A robot charges through two brass pads under its belly, and this part holds them there and keeps them apart electrically.

Take the ball's centre as datum, z up; the floor is at z -41.5. The metal belly has an opening of 14.8 x 12.6 mm with well-rounded corners at z -37.3. Inside, a recess 3.6 mm wide leaves a ledge at z -35.4 on the +x and -x sides, out to about x ±8.8.

The pads are 5.8 x 8.4 x 0.3 mm, centred at x ±3.9, and their outer faces must be at z -38.8 to meet the dock's springs. Each has two solder tails, 1 mm wide, at x ±2.5 and y ±4.65. They run up to a circuit board whose underside is at z -28. If the robot lands on a toy, its full weight of 2.7 N pushes up on the pads.

The belly is metal, so the pads need an insulator all round: a black ABS moulding, open at the top and drawn in one direction.

The block is 14.6 x 12.4 mm with 4.6 mm corners and passes through the opening with a little play. Its face is at z -38.5, so the 0.3 mm pads finish at -38.8. Walls and floor are 1 to 1.2 mm thick.

Two ears, 3 mm wide and 1 mm thick, rest on the ledge and stop it falling out. The push from below goes another way. A rib across the middle rises from the block's floor to the circuit board at z -28 and bears on it, so the 2.7 N doesn't hang on the solder joints. The rib ends short of the solder tails, so it is distance that parts the two poles: 2 mm between the pads on the block's face and 4 mm of air between their tails, ample at the dock's 5 V.

Four notches, 1.3 mm wide, let the solder tails through. They also keep the pads from turning.

The model, in CadQuery:

```python
"""Pad block."""

import cadquery as cq

DRAFT = 1.0
STAND = 41.5  # ball's centre above the underside of the tracks
RIB = 1.1
WHEEL_D = 24
BELT_T = 1.5
AXLE_Z = WHEEL_D / 2 + BELT_T - STAND
BLOCK_W, BLOCK_L, BLOCK_R, BLOCK_Z, BLOCK_SEAT = 14.6, 12.4, 4.6, -38.5, -35.4  # width, length, corner radius, height of the face, height of the ledge
PAD_L = 8.4
PAD_T = 0.3
TAIL_X, TAIL_W, PAD_BEND = 2.5, 1.0, 0.3  # solder tails
TAIL_Y = PAD_L / 2 + PAD_BEND + PAD_T / 2


def drafted(w, l, root, tip, r=0.0, draft=DRAFT):
    """A block that is w x l at height root and narrows toward height tip."""
    profile = cq.Sketch().rect(w, l)
    if r:
        profile = profile.vertices().fillet(r).reset()
    plane = cq.Plane(origin=(0, 0, root), xDir=(1, 0, 0), normal=(0, 0, tip - root))
    return cq.Workplane(plane).placeSketch(profile).extrude(abs(tip - root), taper=draft)


ears = cq.Workplane("XY", origin=(0, 0, BLOCK_SEAT)).box(
    BLOCK_W + 2, 3, 1, centered=(True, True, False)
)  # ears that rest on the belly's ledge
cavity = drafted(BLOCK_W - 2.4, BLOCK_L - 2.1, BLOCK_SEAT + 1, BLOCK_Z + 1.2, BLOCK_R - 1.2)
rib = drafted(RIB + 0.25, 7.4, BLOCK_Z + 1, AXLE_Z, draft=0.6)  # rib that bears on the circuit board
tails = (
    cq.Workplane("XY", origin=(0, 0, BLOCK_Z))
    .rarray(2 * TAIL_X, 2 * TAIL_Y, 2, 2)
    .box(TAIL_W + 0.3, 1, 2.6)
)

result = (
    drafted(BLOCK_W, BLOCK_L, BLOCK_SEAT + 1, BLOCK_Z, BLOCK_R)
    .union(ears)
    .cut(cavity)
    .union(rib)
    .cut(tails)
)
```
